- Closes the front of a servo motor, carries its front bearing and bolts it to a reducer.
- Datum: the face on the reducer; rearward is positive.
- Reducer: 80 mm square, 70 mm register 3.5 mm deep, four M6 threads on a 90 mm circle at 45°.
- Motor frame: starts at 13 mm, with a 70 mm bore and M4 threads at (±21, ±35). It is 80 mm across, relieved at its corners for the M6 key.
- Both 70 mm bores open with a seat 74.2 mm wide and 1.15 mm deep. An O-ring 70 x 1.5 mm lies in each, round the spigot, and the bracket's face squeezes it.
- Lip seal 30 x 5 mm from -1.5 to 3.5; wave washer to 5; bearing 42 x 12 mm from 5 to 17.
- Windings start at 17 mm outside a 61 mm circle, and at 19 mm inside a 50 mm circle.
- Loads: 7.2 N m, 100 N from the washer, about 4 kg of motor behind; up to about 127 °C.
- 3,000 a year; a pressure die is beyond the budget.

The bracket joins two registers and a bearing seat that must share one axis. A356 is gravity die cast close to shape with 2° draft, and the seats are then turned.

A pilot of 69.96 mm, 3 mm high, enters the reducer; an equal spigot enters the frame. The square flange is 8 mm thick. Behind it the outline steps in at the corners, so the M6 heads and their key have room. The M4 heads sink 4.5 mm into the front face, below the joint.

The bearing boss is 50 mm outside at its end, 4 mm of wall round the 42 mm seat. A pocket separates it from the outer rim and avoids a thick lump of metal. It leaves a 5 mm web, tied by four ribs 4 mm wide. The boss ends at 17 mm, 2 mm short of the windings there.

CAD program (CadQuery, mm):

```python
"""Front bracket. The motor's flange, with its front bearing and seal. Origin: the motor's face."""

import math
import cadquery as cq

EDGE = 0.5
SMALL_EDGE = 0.3
SPIGOT_PLAY = 0.04
DRAFT = 1
CLEARANCE = {3: 3.4, 4: 4.5, 5: 5.5, 6: 6.6, 8: 9}
FRONT_BEARING = (20, 42, 12)  # 6004
MOTOR_SEAL = (19, 30, 5)
REGISTER = 70
CAST_DRAFT = 2
MOTOR_AT = 87
MOTOR, MOTOR_CORNER, MOTOR_FLANGE, BRACKET_LENGTH = 80, 8, 8, 13
MOTOR_CIRCLE = 90
MOTOR_SCREW = 6
MOTOR_PILOT_HEIGHT = 3
TOP_LAND, SIDE_LAND, RELIEF_X, RELIEF_Y, RELIEF_ROUND, LAND_ROUND = 51, 42, 26.7, 28, 3, 1.5
TIE_X, TIE_Y, TIE_SCREW, TIE_SINK = 21, 35, 4, 7.5
FRONT_TIE_SINK = 4.5
BRACKET_LIP, BRACKET_LIP_BORE, BRACKET_SPIGOT, BRACKET_BOSS, BRACKET_ROOM, BRACKET_WEB = 1.5, 24, 3, 50, 65, 2
BRACKET_RIBS, BRACKET_RIB, BRACKET_RIB_TOP = 4, 4, 12
WAVE_GAP = 1.5
MOTOR_SEAL_AT = MOTOR_AT - MOTOR_PILOT_HEIGHT + BRACKET_LIP
WAVE_AT = MOTOR_SEAL_AT + MOTOR_SEAL[2]
FRONT_BEARING_AT = WAVE_AT + WAVE_GAP


def polar(radius, angle):
    return radius * math.cos(math.radians(angle)), radius * math.sin(math.radians(angle))


def on_circle(diameter, count, start=0):
    return [polar(diameter / 2, start + 360 * k / count) for k in range(count)]


def corners(x, y):
    return [(x, y), (-x, y), (-x, -y), (x, -y)]


def lean(length, angle):
    return length * math.tan(math.radians(angle))


MOTOR_HOLES = on_circle(MOTOR_CIRCLE, 4, 45)
TIE_HOLES = corners(TIE_X, TIE_Y)


def half_section(*points):
    """Half the section of a round piece, through (diameter, z)."""
    section = [(d / 2, z) for d, z in points]
    return cq.Sketch().polygon(section + section[:1])


def turned(section):
    return cq.Workplane("XZ").placeSketch(section).revolve(360, (0, 0), (0, 1))


def motor_outline():
    """The motor's section: four lands, and a relief at each corner for the key of the motor screws."""
    half = MOTOR / 2
    quarter = [(half, SIDE_LAND / 2), (RELIEF_X, RELIEF_Y), (TOP_LAND / 2, half)]
    upper = quarter + [(-x, y) for x, y in reversed(quarter)]
    points = upper + [(-x, -y) for x, y in upper]
    reliefs = cq.selectors.BoxSelector((-RELIEF_X - 1, -RELIEF_Y - 1, -1), (RELIEF_X + 1, RELIEF_Y + 1, 1))
    return (
        cq.Sketch()
        .polygon(points + points[:1])
        .vertices(reliefs)
        .fillet(RELIEF_ROUND)
        .reset()
        .vertices(">X or <X or >Y or <Y")
        .fillet(LAND_ROUND)
        .reset()
    )


def bracket_body():
    """The front bracket without its bores and holes."""
    boss, spigot = FRONT_BEARING_AT - MOTOR_AT + FRONT_BEARING[2], BRACKET_LENGTH + BRACKET_SPIGOT
    tip = REGISTER - SPIGOT_PLAY
    slope = 2 * lean(boss - BRACKET_WEB, CAST_DRAFT)
    top = cq.Workplane("XY", origin=(0, 0, MOTOR_FLANGE))
    flange = top.placeSketch(
        cq.Sketch().rect(MOTOR, MOTOR).vertices().fillet(MOTOR_CORNER).reset()
    ).extrude(-MOTOR_FLANGE, taper=2 * DRAFT)
    lands = top.placeSketch(motor_outline()).extrude(BRACKET_LENGTH - MOTOR_FLANGE, taper=2 * DRAFT)
    core = turned(
        half_section((0, -MOTOR_PILOT_HEIGHT), (tip, -MOTOR_PILOT_HEIGHT), (tip, spigot),
                     (BRACKET_BOSS + 2, spigot), (BRACKET_BOSS + 2, boss), (0, boss))
        .vertices(">X").chamfer(SMALL_EDGE).reset()
    )
    # The pocket round the bearing's boss, with its ribs
    pocket = turned(
        half_section((BRACKET_BOSS, boss), (BRACKET_BOSS + slope, BRACKET_WEB),
                     (BRACKET_ROOM - slope, BRACKET_WEB), (BRACKET_ROOM, boss))
        .vertices("<Y").fillet(1.5).reset()
    )
    ribs = (
        cq.Workplane("XY", origin=(0, 0, BRACKET_WEB - 1))
        .polarArray((BRACKET_BOSS + BRACKET_ROOM) / 4, 45, 360, BRACKET_RIBS)
        .rect((BRACKET_ROOM - BRACKET_BOSS) / 2 + 2, BRACKET_RIB)
        .extrude(BRACKET_RIB_TOP - BRACKET_WEB + 1, taper=CAST_DRAFT)
    )
    return flange.union(lands).union(core).cut(pocket).union(ribs)


seal, wave, boss = MOTOR_SEAL_AT - MOTOR_AT, WAVE_AT - MOTOR_AT, FRONT_BEARING_AT - MOTOR_AT + FRONT_BEARING[2]
bores = turned(
    half_section((0, -MOTOR_PILOT_HEIGHT), (BRACKET_LIP_BORE, -MOTOR_PILOT_HEIGHT), (BRACKET_LIP_BORE, seal),
                 (MOTOR_SEAL[1], seal), (MOTOR_SEAL[1], wave - EDGE), (MOTOR_SEAL[1] + 2 * EDGE, wave),
                 (FRONT_BEARING[1], wave), (FRONT_BEARING[1], boss - EDGE), (FRONT_BEARING[1] + 2 * EDGE, boss), (0, boss))
)
facing_front = cq.Plane(origin=(0, 0, 0), xDir=(1, 0, 0), normal=(0, 0, -1))

result = (
    bracket_body()
    .cut(bores)
    .copyWorkplane(cq.Workplane("XY", origin=(0, 0, boss)))
    .pushPoints(MOTOR_HOLES)
    .hole(CLEARANCE[MOTOR_SCREW])
    .copyWorkplane(cq.Workplane(facing_front))
    .pushPoints(TIE_HOLES)
    .cboreHole(CLEARANCE[TIE_SCREW], TIE_SINK, FRONT_TIE_SINK)
)
```
